- Turns the wheel gearbox of a driverless truck for steering, up to 100° each way. 190 N·m rated, 380 N·m peak. It also carries 7.6 kN of wheel load up to the bearing.
- Datum: the gearbox's top flange and the steering axis.
- Below: the gearbox has a 59.96 mm spigot, 8 high, and six M10 threads on a 130 circle. A 40 mm drive hub turns inside the spigot.
- Above: a crossed roller bearing, its underside 22 up. Its outer ring, 181 to 240 in diameter, turns with the gear and has twelve M8 screws on a 217 circle from above. Its inner ring, up to 180.8 in diameter, stands still and must not be touched.
- Beside: a pinion of module 3 with 18 teeth, its axis 162 away, its teeth from 2 below the flange to 28 above.
- Greased, indoors, behind a door. 120 needed a year.

A centre distance of 162 at module 3 leaves 90 teeth on a 270 mm pitch circle. At 380 N·m the tooth force is 380 / 0.135 = 2.8 kN. Over 25 mm of face that bends a tooth at about 85 MPa, which quenched and tempered 42CrMo4 takes without hardening. The blank is turned from bar and hobbed.

The gear also joins gearbox to bearing. A 60 mm bore centres it on the spigot. A 240 mm recess, 3 deep, centres the outer ring, and twelve M8 threads hold it. Within 188 mm the floor lies 2 mm lower, so the standing inner ring runs free.

The M10 heads must also pass under that ring. Their counterbores are 11 deep for a 10 mm head and leave 9 mm of steel beneath.

The model, in build123d:

```python
"""Ring gear."""

import math
from build123d import *

SIDES = (-1, 1)
CLEAR = {3: 3.4, 4: 4.5, 5: 5.5, 6: 6.6, 8: 9, 10: 11, 12: 13.5, 16: 17.5}  # clearance holes, ISO 273 medium
LEAD_IN = 0.5  # chamfer at bores, spigots and shaft ends


def polar(r, angle):
    return r * math.cos(math.radians(angle)), r * math.sin(math.radians(angle))


def ring_of(pcd, count, start=0):
    return [polar(pcd / 2, start + 360 * k / count) for k in range(count)]


MODULE = 3
GEAR_TEETH = 90
BACKLASH = 0.12
GEAR_T = 25
GEAR_SEAT = 22
GEAR_RELIEF = 20
GEAR_RELIEF_D = 188
GEAR_BORE = 60
GEAR_BOLTS = ring_of(130, 6, 30)
SLEW_D = 240
SLEW_PCD = 217
SLEW_OUTER = ring_of(SLEW_PCD, 12)
GEAR_SINK = (17.5, 11)


def rod(axis, d, span, at=((0, 0),), mode=Mode.ADD):
    """Cylinders along an axis, each placed by its two other coordinates."""
    k = "XYZ".index(axis)
    with Locations(*[(*p[:k], sum(span) / 2, *p[k:]) for p in at]):
        Cylinder(d / 2, abs(span[1] - span[0]), rotation=((0, 90, 0), (90, 0, 0), (0, 0, 0))[k], mode=mode)


def bore(axis, d, span, at=((0, 0),)):
    rod(axis, d, span, at, Mode.SUBTRACT)


def outline(points, plane=Plane.XY):
    """A polygon; a third number rounds that corner."""
    turns = sum(a[0] * b[1] - a[1] * b[0] for a, b in zip(points, [*points[1:], points[0]]))
    with BuildSketch() as shape:
        Polygon(*[p[:2] for p in points][:: 1 if turns > 0 else -1], align=None)
        for u, v, r in (p for p in points if len(p) > 2):
            fillet(shape.vertices().sort_by_distance((u, v, 0))[0], r)
    return plane * shape.sketch


def gear_section(teeth):
    """Involute teeth of 20 degrees, the first on +x."""
    pitch = MODULE * teeth / 2
    base, root, tip = pitch * math.cos(math.radians(20)), pitch - 1.25 * MODULE, pitch + MODULE
    involute = lambda r: math.tan(math.acos(base / r)) - math.acos(base / r)
    half = lambda r: math.degrees((math.pi * MODULE / 2 - BACKLASH) / (2 * pitch) + involute(pitch) - involute(max(r, base)))
    low = max(base, root)
    with BuildSketch() as shape:
        with BuildLine():
            for a in (360 * k / teeth for k in range(teeth)):
                for s in SIDES:
                    ThreePointArc(*[polar(r, a + s * half(r)) for r in (low, (low + tip) / 2, tip)])
                    if low > root:
                        Line(polar(root, a + s * half(low)), polar(low, a + s * half(low)))
                ThreePointArc(polar(tip, a - half(tip)), polar(tip, a), polar(tip, a + half(tip)))
                ThreePointArc(polar(root, a + half(low)), polar(root, a + 180 / teeth), polar(root, a + 360 / teeth - half(low)))
        make_face()
    return shape.sketch


c, r = LEAD_IN, GEAR_BORE / 2
with BuildPart() as p:
    extrude(gear_section(GEAR_TEETH), GEAR_T)
    revolve(outline([(0, 0), (r + c, 0), (r, c), (r, GEAR_RELIEF), (GEAR_RELIEF_D / 2, GEAR_RELIEF), (GEAR_RELIEF_D / 2, GEAR_SEAT), (SLEW_D / 2, GEAR_SEAT), (SLEW_D / 2, GEAR_T - c), (SLEW_D / 2 + c, GEAR_T), (0, GEAR_T)], Plane.XZ), Axis.Z, mode=Mode.SUBTRACT)
    bore("Z", 8, (0, GEAR_T), SLEW_OUTER)
    bore("Z", CLEAR[10], (0, GEAR_T), GEAR_BOLTS)
    bore("Z", GEAR_SINK[0], (GEAR_RELIEF - GEAR_SINK[1], GEAR_T), GEAR_BOLTS)

result = p.part
```
